Inside a tape-pressing roller, this core joins the shaft to a silicone tyre that is bonded to it and finished at 52 mm across. The shaft is 15.98 mm; the core sits between a disc below and a 20 mm shoulder, 65 mm apart. A 5 mm key stands 2 mm out of the shaft from 32.5 to 57.5 mm above the disc, with round ends. The tyre needs at least 5 mm of rubber to follow an uneven panel edge. Loads are 400 N sideways at 23 mm height and 21.9 N m. The tyre wears, so the pair must pull off by hand. Yearly need: 60.

The core is a plain sleeve, 65 mm long, with a 16 mm bore that slides on the shaft with 0.02 mm of play. At 40 mm outside it leaves 6 mm of silicone. The bond then carries 21,900 / 20 = 1.1 kN on 8,170 mm², 0.13 MPa, so a smooth cylinder is enough and needs no grooves.

The key presses with 21.9 / 0.008 = 2.7 kN on 20 × 2 mm of straight flank. That is 68 MPa, about a quarter of the yield of 6061-T6, so aluminium will do and the roller stays light.

It is turned from bar and the keyway broached right through, 2.3 mm deep. That leaves 9.7 mm of wall over it, and the core can slide on over a key that is already in its seat. Both ends of the bore have 0.5 mm chamfers to start it on the shaft.

CAD program (CadQuery, mm):

```python
"""First core."""

import cadquery as cq

LEAD_IN = 0.5
TAPE_FLOOR = 55
FIRST_CORE = 40
FIRST_TOP = 120
FIRST_BORE = 16

CORE_KEY = (5, 3, 2.3)


def keyway(bore, key, z0, z1):
    return (
        cq.Workplane("XY", origin=(0, 0, z0))
        .box(bore / 2 + key[2], key[0], z1 - z0, centered=(False, True, False))
    )


core = (
    cq.Workplane("XY")
    .circle(FIRST_CORE / 2)
    .circle(FIRST_BORE / 2)
    .extrude(FIRST_TOP - TAPE_FLOOR)
    .edges("%CIRCLE")
    .edges(cq.selectors.RadiusNthSelector(0))
    .chamfer(LEAD_IN)
    .cut(keyway(FIRST_BORE, CORE_KEY, 0, FIRST_TOP - TAPE_FLOOR))
)

result = core
```
